Needed: a seal where a dust pipe enters the bag chamber of a cleaning robot's station. The datum is the pipe's axis and the rear face of the chamber wall.

- The wall is flat and has a 32.4 mm hole.
- The pipe is 32 mm in diameter and passes through at right angles. In assembly it is pushed in from behind, nose first; the nose tapers to 29 mm over its last 9 mm.
- The chamber in front of the wall is under suction while the bag fills; behind the wall is room air.
- Free space behind the wall: 14 mm deep, out to a radius of 24 mm.
- The joint is made once and doesn't move. Dry, with fine dust.
- 300,000 are needed each year.

Only 0.2 mm is open all round the pipe, but air would rush in there and weaken the suction at the bag. A flat foam ring, die cut from sheet, closes it.

The ring goes on the rear face of the wall, where the room's pressure pushes it against the wall. Its bore is 30 mm. The 29 mm nose enters it freely, and then the 32 mm pipe stretches it by 2 mm, so it grips all round without a clip.

The outside is 44 mm. That leaves a band almost 6 mm wide on the wall beyond the 32.4 mm hole for the bond, and stays inside the 24 mm radius. At 3 mm thick it uses little of the space behind the wall.

The model, in build123d:

```python
"""Riser gasket."""

from build123d import *

DRAFT = 0.6
RISER_D = 36


def flat(edges):
    face = Face(Wire(edges))
    return face if face.normal_at().Z > 0 else -face


def disc(d, at=(0, 0)):
    return flat([Edge.make_circle(d / 2, Plane((at[0], at[1], 0)))])


def ring(outer, inner, at=(0, 0)):
    return disc(outer, at) - disc(inner, at)


def prisms(sketches, z0, z1, draft=DRAFT, on=Plane.XY):
    """Sketches drawn at z0 and extruded to z1, narrowing by the draft."""
    solids = []
    for face in [f for s in (sketches if isinstance(sketches, list) else [sketches]) for f in s.faces()]:
        solid = Solid.extrude(Pos(0, 0, z0) * face, (0, 0, z1 - z0))
        if draft:
            sides = [f for f in solid.faces() if abs(f.normal_at().Z) < 0.5]
            solid = solid.draft(sides, Plane((0, 0, z0), z_dir=(0, 0, z1 - z0)), draft)
        solids.append(on.location * solid)
    return solids


def pad(sketches, z0, z1, draft=DRAFT, on=Plane.XY):
    add(prisms(sketches, z0, z1, draft, on))


with BuildPart() as gasket:
    pad(ring(RISER_D + 8, RISER_D - 6), 0, 3, 0)

result = gasket.part
```
